- Closes the gap round the cable at the tail of a car-charging connector, and eases the cable's bend there.
- Cable: 16.5 mm thick, threaded through after the boot is in place.
- Tail nut, with its back face as datum: a 25 mm hole through a wall 2.5 mm thick. Behind the wall the nut is open to 31.6 mm diameter for at least 15 mm.
- Liquid resin is poured into the grip above and mustn't run out along the cable.
- The cable is bent to all sides in daily use and tugged with 100 N. A separate clamp takes the pull.
- Rain, sun, road dirt, -20 to +45 °C.
- It should go in by hand, without glue or tools. We need 20,000 a year.

A hand can press soft rubber through a hole that later holds it. The flange is 30.6 mm across, 2.8 mm a side more than the hole, and a tapered front leads it in. It folds while the bore is empty. Once the cable fills the bore, it can't fold back, so the boot stays without glue.

The bore is 15.7 mm and hugs the jacket by 0.4 mm a side. The neck, 25.8 mm thick, is just as tight in the nut's hole. Together they hold back resin and rain.

Outside the nut, the boot runs on for 19 mm. Its tube is 3.65 mm thick and carries three ribs, 29, 32 and 34 mm across, with 3 mm gaps that let it bend more easily than a solid sleeve. Four narrow webs join the ribs.

EPDM stands sun and weather and stays flexible in frost. The boot is pressed in a split mould round a core pin, as the ribs and neck couldn't be drawn out lengthwise.

The model, in CadQuery:

```python
"""Boot. z runs out along the cable; the tail nut's back face lies at z = 89."""

import cadquery as cq

HUG = 0.4
CABLE_D = 16.5
HANDLE_L = 80
TAIL_NUT_H, BOOT_L, BOOT_NECK, BOOT_R, BOOT_FLANGE = 9, 19, 13.5, 17, 15.3  # the flange


def turned(*points, arc=360):
    """A profile of (r, z) points, revolved about z."""
    return cq.Workplane("XZ").polyline(points).close().revolve(arc, (0, 0, 0), (0, 1, 0))


top, bore, core = HANDLE_L + TAIL_NUT_H, CABLE_D / 2 - HUG, BOOT_NECK - 2
ribs = [p for k in (1, 2, 3) for r, s in [(BOOT_NECK + k * (BOOT_R - BOOT_NECK) / 3, top + k * BOOT_L / 3)] for p in ((core, s - 3.3), (r, s - 3.3), (r, s), (core, s))]
# its flange is buttoned through the nut while the bore is empty; the cable then locks it
boot = turned((bore, top - 8), (BOOT_NECK - 1.5, top - 8), (BOOT_FLANGE, top - 5), (BOOT_FLANGE, top - 2.5), (BOOT_NECK - 0.6, top - 2.5), (BOOT_NECK - 0.6, top), (BOOT_NECK + 0.5, top),
              (BOOT_NECK + 0.5, top + 1.5), (core, top + 1.5), *ribs, (bore, top + BOOT_L))

# webs between the ribs
web = turned((core - 1, top + 1), (BOOT_NECK, top + 1), (BOOT_R - 0.6, top + BOOT_L - 1), (core - 1, top + BOOT_L - 1), arc=14)
for angle in (0, 90, 180, 270):
    boot = boot.union(web.rotate((0, 0, 0), (0, 0, 1), angle - 7))

result = boot
```
